We want 100,000 right legs a year for a chromed rider on a toy quadcopter. The leg joins his hip to the footboard and is one of the points that carry him when a child grabs the figure (0.8 N in all). Coordinates are x to port, y aft from the craft's centre and z up from the floor. The hip is a flat on the torso at x -5.6, with an oblong hole of 4.46 x 1.66 mm, lying fore and aft, through the hollow torso's 0.95 mm wall at y 10.6, z 60.8. The footboard is at z 38.5, 1.1 mm thick, with a 2.2 mm hole at x -16, y 9. It ends at y 12, where the canopy slopes up from it. An engine cover fills the footboard inboard of x -16.5 and ahead of y 5.6, and rises to z 51 near x -9.

The engine cover is in the straight line from a natural crouch to the foot, so the leg goes round it. From the hip it runs forward and outward to a knee at about z 53, above the cover's flank, then back down to a boot that starts at y 6.3, behind the cover.

An oblong peg, 4.4 x 1.6 mm, sets the leg's angle at the hip. The boot has a 1.9 mm pin, 1.8 mm long, that goes right through the footboard. The hole leaves it 0.15 mm all round, which takes up the small errors of a figure cemented together from several pieces; glue then fixes it. The slope behind the footboard runs back 4 mm as it rises 7.5 mm. The sole therefore ends at y 11.7, and 1.5 mm higher, where the slope has reached y 12.8, the boot ends at y 12.4. That keeps the heel clear by more than the pin's play; a sole back to y 12.2 would cut 0.2 mm into the slope.

The leg is injection moulded in ABS so that it can be chromed. The peg, the flat round it, the sole and the pin are masked from the chrome: its lacquers add some 0.02 mm to a face, which on peg and hole together is more than the 0.03 mm of play at the hip, and glue would hold only to the film. Two caps on the coating jig, one at the hip and one at the sole, cover them and hold the leg as well. The torso's designer is asked to mask its hole and the flat under the leg too, or the glue at the hip would still hold to film on that side. It is solid and at most about 6 mm thick at the knee, where a pad is moulded on; a second pad marks the top of the boot.

The model, in build123d:

```python
"""Rider right leg."""

import math
from build123d import *

FOOTBOARD = 38.5
TORSO_FLAT = 5.6  # arms and legs are mouldings of their own, on flat seats
HIP_KEY = (10.6, 60.8)
KEY = (4.4, 1.6)
KEY_ROOT = 7.2
FOOT_PIN, PIN_D, PIN_L = (16, 9), 1.9, 1.8
LEG = [(65, 9.4, 11.8, 6.6, 0.7), (64.2, 7.2, 14, 6.8, 1.8), (61.8, 4.6, 15.4, 7.4, 2.4), (58.8, 2.6, 14.2, 8.9, 2.4), (55.8, 0.8, 10.4, 11, 2.3), (53.2, 0, 7.4, 12.8, 2.3), (50.6, 1, 8.4, 14, 2.2), (47.6, 4.4, 10.6, 15.2, 2.1), (44.6, 7.8, 13, 15.8, 1.9), (42, 8, 13.6, 16, 2), (40, 6.6, 12.4, 16, 2.2), (FOOTBOARD, 6.3, 11.7, 16, 2.1)]  # z, y from, y to, x of the middle, half thickness; the heel clears the slope behind the footboard
LEG_PADS = [(12.9, 2.6, 53, 2.9, 2.8), (15.7, 10, 45, 2.9, 2.4)]  # knee and boot top


def outline(corners, plane=Plane.XY):
    """A face on the plane through corners (u, v) or (u, v, radius)."""
    points, runs = [Vector(*c[:2]) for c in corners], []
    for k, (corner, p) in enumerate(zip(corners, points)):
        back, ahead = (points[k - 1] - p).normalized(), (points[(k + 1) % len(points)] - p).normalized()
        radius, half = sum(corner[2:]), math.radians(back.get_angle(ahead)) / 2
        leg, rise = radius / math.tan(half), radius / math.sin(half) - radius
        runs.append([p + back * leg, p + (back + ahead).normalized() * rise, p + ahead * leg] if radius else [p])
    edges = []
    for run, following in zip(runs, runs[1:] + runs[:1]):
        edges += [Edge.make_three_point_arc(*run)] if len(run) == 3 else []
        edges.append(Edge.make_line(run[-1], following[0]))
    return plane * Face(Wire(edges))


def box(x0, x1, y0, y1):
    return [(x0, y0), (x1, y0), (x1, y1), (x0, y1)]


def along_x(corners, x0, x1):
    """A side outline (y, z), drawn out from x0 to x1."""
    return Solid.extrude(outline(corners, Plane.YZ.offset(x0)), (x1 - x0, 0, 0))


def turned(corners, x=0, y=0, start=0, angle=360):
    """An outline (r, z), revolved about the upright through x, y."""
    return Solid.revolve(outline(corners, Plane.XZ), angle, Axis.Z).moved(Location((x, y, 0), start))


def dowel(x, y, d, root, tip):
    """A locating pin with its lead-in."""
    return turned([(0, root), (d / 2, root), (d / 2 - 0.02, tip + math.copysign(0.6, root - tip)), (d / 2 - 0.4, tip), (0, tip)], x, y)


def oval(centre, across, tall, along, camber=0, start=180):
    """An ellipse whose half widths are across (along x) and tall, on the plane square to along; camber arches a section along y upward."""
    plane = Plane(centre, x_dir=(1, 0, 0), z_dir=along)
    turns = [math.radians(start + 360 * k / 16) for k in range(16)]
    return Wire([Edge.make_spline([plane.from_local_coords((across * math.cos(t), tall * math.sin(t) - camber * math.sin(t) ** 2)) for t in turns], periodic=True, parameters=list(range(17)))])


def globe(y, z, radius, half_width):
    """A ball that is flattened along x."""
    with BuildPart() as ball:
        with BuildSketch(Plane((0, y, z), x_dir=(0, 0.8, -0.6), z_dir=(0, -0.6, -0.8))):
            with BuildLine():
                arc = Spline([(radius * math.cos(math.radians(a)), half_width * math.sin(math.radians(a))) for a in range(-84, 85, 21)])
                Polyline(arc @ 1, (0, (arc @ 1).Y), (0, (arc @ 0).Y), arc @ 0)
            make_face()
        revolve(axis=Axis((0, y, z), (1, 0, 0)))
    return ball.part


def key(y, z, x0, x1, play=0):
    """An oblong peg along x, or with play its socket."""
    length, height = [size / 2 + play for size in KEY]
    return along_x([(y + u, z + v, height - 0.1) for u, v in box(-length, length, -height, height)], x0, x1)


def make_rider_leg_left():
    with BuildPart() as leg:
        add(Solid.make_loft([oval((x, (front + back) / 2, z), half, (back - front) / 2, (0, 0, 1)) for z, front, back, x, half in LEG]))
        add([globe(*pad).moved(Pos(x, 0, 0)) for x, *pad in LEG_PADS])
        split(bisect_by=Plane.YZ.offset(TORSO_FLAT))
        add([key(*HIP_KEY, TORSO_FLAT - PIN_L, KEY_ROOT), dowel(*FOOT_PIN, PIN_D, FOOTBOARD + 0.5, FOOTBOARD - PIN_L)])  # both are masked from the chrome, with the flat and the sole
    return leg.part


part = make_rider_leg_left()

with BuildPart() as twin:
    add(mirror(part, Plane.YZ, mode=Mode.PRIVATE))

result = twin.part
```
